This cover closes the back of a robot's left upper arm, meeting the front cover on the upright plane through the shoulder axis. With x from the robot's middle and z from that axis, it seats on a block whose rear face is 20.6 mm behind the axis, with an M4 thread at x 228, z 0, and on a 7.94 mm arm plate, centred on x 282.1, that reaches 12 mm behind the axis at z -169; the front cover has screw bosses at x/z 240/38, 274/-56 and 247/-156. The cover's inner end goes round the shoulder shaft's flange, which is 50 mm across, lies at x 201 to 207 and turns with the arm; it must clear the fixed shoulder ring, which ends at x 199.5. The elbow axis is at z -213, 8 mm ahead, centred on x 280: a bracket with 3 mm legs, 46.2 mm apart inside and 21 mm wide, swings there through 90°, with a finger guard 49 mm wide sweeping out to 36 mm radius behind it. The arm plate takes all tugs, the cover only a hand's grip; 60 a year.

The cover carries no arm load, so it is a 2.2 mm shell. Its ribs, bosses and screw wells would make a costly mould for 60 a year, so it is printed in PA12 powder, smoothed and painted.

Ribs bear on the block's rear face, and a collar at z -169 fits round the arm plate with 0.4 mm play, which keeps the shell from twisting. One M4 screw ties it to the block through a 4 mm floor. Three tapping screws, in 6.5 mm wells, draw it onto the front cover. All four go in from behind, where rubber plugs can close the wells.

At the elbow, 4.5 mm slots let the bracket's 3 mm legs swing. The bottom is open where the guard passes, with 0.8 mm clearance, which is too little for a finger.

CAD program (CadQuery, mm):

```python
"""Left upper arm rear."""

import math
import cadquery as cq

ELBOW_Y, ELBOW_DROP = -8, 213  # from the shoulder axis, arm hanging
UPPER_ARM = (
    (-237, 32, -32, 0, 32, 3.0, 3.0, 0, 0, 284),
    (-206, 33, -32, 0, 32, 3.0, 3.0, 0, 0, 279),
    (-165, 36, -34, 0, 34, 2.8, 2.8, 0, 0, 269),
    (-105, 36, -34, 0, 34, 2.6, 2.6, 0, 0, 259),
    (-45, 36, -31, 0, 31, 2.6, 2.6, 0, 0, 257),
    (-15, 34, -28, 0, 28, 2.8, 2.8, 0, 0, 255),
    (8, 29, -27, 0, 27, 3.0, 3.0, 0, 0, 252),
    (25, 19, -24, 0, 24, 3.0, 3.0, 0, 0, 248),
)
ARM_WALL = 2.2
DRAFT = 1.5  # the sides lean in from the widest line
HUB = ((201.5, 86, 62, 24), (240, 80, 58, 22), (266, 56, 52, 10))  # x, depth, height, corner radius
LUG_X, LUG_Z, LUG_D, LUG_L = 240, 32, 52, 58
ELBOW_R, ELBOW_SLOT = 24, 4.5  # the forearm rolls round this corner on its bracket
GUARD = ((24.5, 25.2), (23, 30), (19, 33.5), (10, 36.3))
GUARD_GAP = 0.8
ARM_BOSSES = ((240, 38), (274, -56), (247, -156))
ARM_WELL = 6.5
SHEET = 3.04
HEAVY = 7.94
CLEAR = {3: 3.4, 4: 4.5, 5: 5.5, 6: 6.6, 8: 9}
SADDLE_WELL = 9
CHEEK_X = 122
HOUSING_END = 78
ARM_FLANGE = (50, 6)
BLOCK = 41.275
BLOCK_L = 41.5
LINK_T = HEAVY
LINK_W = 40
LINK_RIB_Z = -169
HORN_TOP = 17
FORK_W = 21
FORK_INSIDE = 46.2
ELBOW_X = 280
ARM_FACE = HOUSING_END + 1 + ARM_FLANGE[1]
BLOCK_X = CHEEK_X + ARM_FACE
ARM_SCREW = [(BLOCK_X + BLOCK_L / 2, 0)]
EARS_X = FORK_INSIDE / 2 - HORN_TOP  # outer face of the arm plate, from the middle of the elbow bracket


def along(rows, z):
    """The row at z, on smooth curves through the given rows that never overshoot them; straight on past the ends."""
    rates = [[(v - u) / (b[0] - a[0]) for u, v in zip(a, b)] for a, b in zip(rows, rows[1:])]
    slopes = [rates[0], *([2 * p * q / (p + q) if p * q > 0 else 0 for p, q in zip(a, b)] for a, b in zip(rates, rates[1:])), rates[-1]]
    if not rows[0][0] < z < rows[-1][0]:
        k = 0 if z <= rows[0][0] else -1
        return [v + s * (z - rows[k][0]) for v, s in zip(rows[k], slopes[k])]
    k = sum(row[0] <= z for row in rows) - 1
    h = rows[k + 1][0] - rows[k][0]
    t = (z - rows[k][0]) / h
    return [(1 - t) ** 2 * ((1 + 2 * t) * a + t * h * p) + t * t * ((3 - 2 * t) * b + (t - 1) * h * q)
            for a, b, p, q in zip(rows[k], rows[k + 1], slopes[k], slopes[k + 1])]


def fluted(u, fullness, flute):
    return max(1 - abs(u) ** fullness, 0) ** (1 / fullness) * (1 - flute / 100 * (1 - u * u) ** 3)


def crest(fullness, flute):
    return max(fluted(k / 100, fullness, flute) for k in range(90))


def outer_point(rows, z, angle):
    _, half, front, mid, back, full_front, full_back, flute_front, flute_back, x = along(rows, z)
    c, s = math.cos(math.radians(angle)), math.sin(math.radians(angle))
    edge, fullness, flute = (back, full_back, flute_back) if s > 0 else (front, full_front, flute_front)
    u = c / (abs(c) ** fullness + abs(s) ** fullness) ** (1 / fullness)
    depth = (edge - mid) * fluted(u, fullness, flute) / crest(fullness, flute)
    return cq.Vector(x + (half - math.tan(math.radians(DRAFT)) * abs(depth)) * u, mid + depth, z)


def skin_point(rows, z, angle, inset=0):
    """The point at height z that lies inset under the skin, square to it. Angle 0 is the left side, 90 the back."""
    level, point = z, outer_point(rows, z, angle)
    for _ in range(3 if inset else 0):
        around = outer_point(rows, level, angle + 0.5) - outer_point(rows, level, angle - 0.5)
        normal = around.cross(outer_point(rows, level + 1, angle) - outer_point(rows, level - 1, angle)).normalized()
        point = outer_point(rows, level, angle) - normal * inset
        level = round(z + normal.z * inset, 2)
    return cq.Vector(point.x, point.y, z)


def loop(points):
    return cq.Edge.makeSpline(points, periodic=True, parameters=list(range(len(points) + 1)))


def section(rows, z, inset, count):
    return cq.Wire.assembleEdges([loop([skin_point(rows, z, 95 + 360 * k / count, inset) for k in range(count)])])


def levels(rows, low, high, step):
    """Heights from low to high, about a step apart as measured along the skin."""
    fine = [low + (high - low) * k / 200 for k in range(201)]
    run = [0]
    for a, b in zip(fine, fine[1:]):
        run.append(run[-1] + math.hypot(b - a, max(abs(p - q) for p, q in zip(along(rows, a)[1:5], along(rows, b)[1:5]))))
    count, table = max(round(run[-1] / step), 3), tuple(zip(run, fine))
    return [low, *(along(table, run[-1] * k / count)[1] for k in range(1, count)), high]


def skin(rows, inset, low, high, step, count):
    """The solid inside a skin, or inside the surface that lies inset under it, between two heights."""
    return cq.Solid.makeLoft([section(rows, z, inset, count) for z in levels(rows, low, high, step)])


def rounds(plane, offset, points, d, depth):
    """Round bosses on a plane."""
    return cq.Workplane(plane).workplane(offset=offset).pushPoints(points).circle(d / 2).extrude(depth)


def guard_ring(play):
    """The room that the elbow guard sweeps."""
    half = [(x + play, r + (play if k else -play)) for k, (x, r) in enumerate(GUARD)]
    return (
        cq.Workplane("XZ")
        .polyline([*half, *[(-x, r) for x, r in half[::-1]]])
        .close()
        .revolve(360, (0, 0, 0), (1, 0, 0))
    )


def rounded_rect(x, depth, height, corner):
    wire = cq.Workplane("YZ", origin=(x, 0, 0)).rect(depth, height).val()
    return wire.fillet2D(corner, wire.Vertices())


def upper_arm_body(inset):
    """Arm, hub and lug as one solid, or the room inside them."""
    low, high = UPPER_ARM[0][0] + inset, UPPER_ARM[-1][0] - inset
    hub = cq.Solid.makeLoft([
        rounded_rect(x + shift, depth - 2 * inset, height - 2 * inset, corner - inset)
        for (x, depth, height, corner), shift in zip(HUB, (inset, 0, -inset))
    ])
    lug = (
        cq.Workplane(cq.Plane((LUG_X, LUG_L / 2 - inset, LUG_Z), (0, 0, -1), (0, -1, 0)))
        .circle(LUG_D / 2 - inset)
        .extrude(LUG_L - 2 * inset)
    )
    return cq.Workplane(obj=skin(UPPER_ARM, inset, low, high, 20, 24)).union(cq.Workplane(obj=hub)).union(lug)


def upper_arm():
    """Ribs seat the cover on the block and on the link's edges; three screws from behind draw the halves together."""
    block_ribs = (
        cq.Workplane("XZ", origin=(BLOCK_X + BLOCK_L / 2, BLOCK / 2 + 15, 0))
        .rarray(1, 18, 1, 2)
        .box(BLOCK_L - 12, 2.5, 30)
    )
    link_rib = (
        cq.Workplane("XY")
        .box(LINK_T + 8, 100, 4)
        .cut(cq.Workplane("XY").box(LINK_T + 8, LINK_W - 8, 4))
        .cut(cq.Workplane("XY").box(LINK_T + 0.8, LINK_W + 0.8, 4))
        .translate((ELBOW_X + EARS_X - LINK_T / 2, ELBOW_Y, LINK_RIB_Z))
    )
    room = (
        upper_arm_body(ARM_WALL)
        .cut(block_ribs)
        .cut(link_rib)
        .cut(rounds("XZ", -50, ARM_BOSSES, 10, 100))
        .cut(rounds("XZ", -BLOCK / 2, ARM_SCREW, 14, -30))
    )
    guard_way = (
        guard_ring(GUARD_GAP)
        .intersect(
            cq.Workplane("XY", origin=(0, 1, 2 * ARM_WALL - ELBOW_R - 50))
            .box(100, 100, 100, centered=(True, False, True))
        )
        .translate((ELBOW_X, ELBOW_Y, -ELBOW_DROP))
    )
    fork_way = (
        cq.Workplane("XY", origin=(ELBOW_X, 0, UPPER_ARM[0][0]))
        .box(FORK_INSIDE, FORK_W / 2, 4 * ARM_WALL, centered=(True, False, True))
    )
    slots = (
        cq.Workplane("XY", origin=(ELBOW_X, ELBOW_Y + FORK_W / 2 + 1 - 25, FORK_W / 2 + 1 - ELBOW_DROP - 25))
        .rarray(FORK_INSIDE + SHEET, 1, 2, 1)
        .box(ELBOW_SLOT, 50, 50)
    )
    return (
        upper_arm_body(0)
        .cut(room)
        .cut(guard_way)
        .cut(rounds("YZ", HUB[0][0], [(0, 0)], ARM_FLANGE[0] + 1, ARM_WALL + 1))
        .cut(fork_way)
        .cut(slots)
    )


def make_left_upper_arm_rear():
    rear = cq.Workplane("XY", origin=(ELBOW_X, 0, -100)).box(400, 100, 400, centered=(True, False, True))
    return (
        upper_arm()
        .intersect(rear)
        .cut(rounds("XZ", 0, ARM_BOSSES, 3.2, -4))
        .cut(rounds("XZ", -4, ARM_BOSSES, ARM_WELL, -50))
        .cut(rounds("XZ", 0, ARM_SCREW, CLEAR[4], -50))
        .cut(rounds("XZ", -BLOCK / 2 - 4, ARM_SCREW, SADDLE_WELL, -50))
    )


result = make_left_upper_arm_rear()
```
